- Seat for a profile rail on which a gripper's jaw slides. Four rails, in two pairs, must end up level and parallel with each other.
- Fixed for good under an aluminium box beam, 80 mm wide with a 5 mm wall. The beam has 11 mm holes above the rail's screws.
- Rail: size 30, 28 mm wide, 240 mm long, three M8 screws 80 mm apart on its centre line. It wants a straight edge to be pushed against.
- The rail's underside is to lie 22 mm below the beam.
- Load: the jaw's clamping force tilts the carriage, which is 120 mm long, along the rail with 330 N m.
- The beams are pulled out of true by welding before the rail goes on.
- 4,000 a year.

The beam's 5 mm wall has neither depth for an M8 thread nor metal to mill true, so a block is welded under it. It is a 240 mm length of 50 × 25 mm aluminium flat bar.

The extra 3 mm is there to be milled away. After welding, all four seats are cut in one clamping of the frame, which takes out the distortion and makes the rails level and parallel.

The cut is 39 mm wide, not 50. The 11 mm strip left standing forms a shoulder 3 mm high, 14 mm from the centre line, and the rail is pushed against it. It is cut with the seat, so it is as true as the seat.

Three M8 threads go right through the 22 mm, and the tap runs out into the beam's holes. When the carriage's pulling end stands at an outer screw, that screw takes nearly all of the pull. On a lever of half the carriage's length this is about 330 N m / 60 mm = 5.5 kN, still light for that depth of thread in aluminium.

The part in CadQuery (millimetres):

```python
"""Rail pad, drawn upside down: z = 0 is the face that is welded to the beam, and the rail's seat looks up."""

import cadquery as cq

EDGE_BREAK = 0.3
GUIDE_L = 240
GUIDE_PITCH = 80
GUIDE_RAIL = (28, 26)
RAIL_PAD, FACING = (GUIDE_L, 50, 25), 3  # what is milled off the pad after welding

PAD_T = RAIL_PAD[2] - FACING
GUIDE_HOLES = [(GUIDE_PITCH * k, 0) for k in (-1, 0, 1)]
PAD_SEAT_W = (RAIL_PAD[1] + GUIDE_RAIL[0]) / 2  # what is left beside it is the rail's reference edge
RAIL_SCREW = 8

# rail seat
seat = (
    cq.Workplane("XY", origin=(0, (RAIL_PAD[1] - PAD_SEAT_W) / 2, PAD_T))
    .rect(RAIL_PAD[0], PAD_SEAT_W)
    .extrude(FACING)
)
pad = cq.Workplane("XY").box(*RAIL_PAD, centered=(True, True, False)).cut(seat)

# every edge is broken but the inner corner between the seat and the reference edge
inner_corner = cq.Vector(0, RAIL_PAD[1] / 2 - PAD_SEAT_W, PAD_T)
pad = pad.edges().filter(lambda e: (e.Center() - inner_corner).Length > 0.01).chamfer(EDGE_BREAK)

# rail screws
result = (
    pad.copyWorkplane(cq.Workplane("XY", origin=(0, 0, PAD_T)))
    .pushPoints(GUIDE_HOLES)
    .hole(RAIL_SCREW)
)
```
